Chips fall into the open top of a router's gantry and reach its guide shafts. A cover is needed there.

- Two uprights, 15 thick and 436 over their outer faces, have flat tops. Each has M3 threads 10 and 30 ahead of its rear edge, in the middle of its thickness.
- A 3 mm beam is screwed to the uprights' rear edges, its top level with theirs.
- A moving plate passes 5.5 below the uprights' tops.
- A moving block sticks up through the opening; its rear face runs 49.5 ahead of the uprights' rear edge.
- A cable arm travels 8 above the uprights' tops.
- No load but its own weight and chips. 800 a year.

The cover has to be flat and thin: there is 8 mm above the uprights and 5.5 mm below. A 1.5 mm sheet of 5052-H32 with M3 pan heads stands 3.9 mm high, so the arm clears it.

It is 436 long and 48 deep. The rear edge lies on the beam's top, which supports it along its length, and the front edge stays 4.5 mm behind the moving block. Four 3.4 mm holes match the uprights' threads.

Laser cutting gives outline and holes in one pass with no tool to pay for, and there is nothing to bend. Corners are rounded to 1 mm, edges brushed, and the sheet anodised.

The part in OpenSCAD (millimetres):

```openscad
// Top cover. The origin is in the middle of its front edge, on the underside; +y points to the rear, and the uprights' rear edge is at y = 45.

$fn = 96;

CLEARANCE = 3.4;  // M3
PLATE_T = 15;
GANTRY_W = 436;
HEAD_BACK = 392;
COVER_T = 1.5;
BEAM_T = 3;
TOP_COVER_Y = 347;
TOP_SCREW_YS = [362, 382];
CORNER_R = 1;
EPS = 0.01;

UPRIGHT_XS = [for (s = [-1, 1]) s * (GANTRY_W - PLATE_T) / 2];
TOP_COVER_W = HEAD_BACK + BEAM_T - TOP_COVER_Y;

// Clearance holes for the screws.
module top_cover_screws() {
    for (x = UPRIGHT_XS, y = TOP_SCREW_YS)
        translate([x, y - TOP_COVER_Y, -EPS])
            cylinder(d = CLEARANCE, h = COVER_T + 2 * EPS);
}

module cover() {
    difference() {
        linear_extrude(COVER_T)
            offset(r = CORNER_R)
                offset(delta = -CORNER_R)
                    translate([-GANTRY_W / 2, 0])
                        square([GANTRY_W, TOP_COVER_W]);
        top_cover_screws();
    }
}

cover();
```
